The drive link that moves a palletizing robot's forearm is pinned at each end in a fork and passes on up to 52 kN, push or pull. Seen from the link's middle plane, its hub has a 40 mm bore and reaches 49 mm to each side, a loose hardened spacer follows up to 79.5, then the inner ring of a taper roller bearing 32008 (bore 40) up to 98.5, and the fork's outer faces lie at 112. The shaft must go in from the side at room temperature once the link hangs in its fork, and a 5 mm washer at each end has to clamp rings, spacers and link into one stack; we need 400 a year.

A shaft with a shoulder on each side of the hub couldn't pass through it, so this one is plain: 39.96 mm across and 196 long. It slides through everything. The clamped stack takes the place of press fits, which is safe because the joint only swings.

The length matters. Each end stops 0.5 mm short of the ring's face, so the washer presses on the ring and not on the shaft. An M10 thread, 23 deep, in each end takes the washer's screw.

Each bearing carries 26 kN, about 40 mm outside the hub's face. That bends the shaft with 1.04 kN m, or 166 MPa. Quenched and tempered 42CrMo4 bears this well, also when it reverses. The seals run on the spacers, so the shaft itself needs no hard land. It is turned from bar, tapped from both ends and ground over its full length, with 1 mm chamfers to lead it in.

The part in build123d (millimetres):

```python
"""Link shaft."""

import math
from functools import cache
from build123d import *

PITCH = {3: 0.5, 4: 0.7, 5: 0.8, 6: 1, 8: 1.25, 10: 1.5, 12: 1.75, 16: 2, 20: 2.5}
TAP_DRILL = {3: 2.5, 4: 3.3, 5: 4.2, 6: 5, 8: 6.8, 10: 8.5, 12: 10.2, 16: 14, 20: 17.5}
PLAY = 0.04
BEARINGS = {32008: (40, 68, 19, 19, 14.5, 6.6, 22, 12.36, 13.86, -114.3),
            30210: (50, 90, 21.75, 20, 17, 9.4, 20, 14.12, 16, -128),
            30214: (70, 125, 26.25, 24, 21, 12.9, 20, 14.14, 16, -179.9)}
CAP_SPIGOT = 13
ROD_BEARING = 32008
AXLE_THREAD = 23
SHIM_T = 0.5
FORK_FACE = 112


def contour(*nodes):
    """A closed outline, counter-clockwise. (x, y, r) is a corner rounded by r; with any fourth entry, the outline wraps the circle of radius r about that point."""
    centres = [Vector(n[0], n[1]) for n in nodes]
    radii = [n[2] if len(n) > 3 else 0 for n in nodes]
    runs = []
    for k, a in enumerate(centres):
        b, ra, rb = centres[(k + 1) % len(nodes)], radii[k], radii[(k + 1) % len(nodes)]
        way = (b - a).normalized().rotate(Axis.Z, math.degrees(math.asin((ra - rb) / (b - a).length)))
        out = Vector(way.Y, -way.X)
        runs.append([a + out * ra, b + out * rb, way])
    for k, node in enumerate(nodes):
        if len(node) == 3:
            back = node[2] * math.tan(math.radians(runs[k - 1][2].get_angle(runs[k][2])) / 2)
            runs[k - 1][1] -= runs[k - 1][2] * back
            runs[k][0] += runs[k][2] * back
    with BuildSketch() as sketch:
        with BuildLine():
            for before, run in zip(runs[-1:] + runs, runs):
                if (run[0] - before[1]).length > 1e-6:
                    TangentArc(before[1], run[0], tangent=before[2])
                Line(run[0], run[1])
        make_face()
    return sketch.sketch


def turned(*profile):
    """The solid that a half section of (radius, z) sweeps about Z."""
    with BuildPart() as part:
        with BuildSketch(Plane.XZ):
            add(contour(*profile))
        revolve(axis=Axis.Z)
    return part.part


def shaft(*steps, start=0):
    """Steps of (diameter, length) up from start."""
    profile, z = [(0, start)], start
    for d, length in steps:
        profile += [(d / 2, z), (d / 2, z + length)]
        z += length
    return turned(*profile, (0, z))


@cache
def tapped(d, depth, through=False):
    """The room of a tapped hole under z = 0; a blind one is drilled three pitches deeper."""
    if through:
        return shaft((d, depth), start=-depth)
    return shaft((TAP_DRILL[d], 3 * PITCH[d]), (d, depth), start=-depth - 3 * PITCH[d])


def face(z, side=1):
    """The plane of a face at height z that looks to +Z or, mirrored, to -Z."""
    return Plane(origin=(0, 0, side * z), x_dir=(1, 0, 0), z_dir=(0, 0, side))


def cut(room, places):
    """Takes the room out of the part that is being built, at each place."""
    with Locations(*places):
        add(room, mode=Mode.SUBTRACT)


def rod(d, low, high):
    return shaft((d, high - low), start=low)


def bore_of(number):
    return BEARINGS[number][0]


def width_of(number):
    return BEARINGS[number][2]


LINK_SHOULDER = FORK_FACE - CAP_SPIGOT - SHIM_T - width_of(ROD_BEARING)


def axle_half(number, shoulder):
    """An axle ends short of its inner rings' fronts, so that the end washers clamp rings, spacers and link."""
    return shoulder + BEARINGS[number][3] - 0.5


number = ROD_BEARING
shoulder = LINK_SHOULDER

d, half = bore_of(number) - PLAY, axle_half(number, shoulder)
with BuildPart() as part:
    add(rod(d, -half, half))
    chamfer(part.edges().filter_by(GeomType.CIRCLE), 1)
    cut(tapped(10, AXLE_THREAD), [face(half, side).location for side in (1, -1)])

result = part.part
```
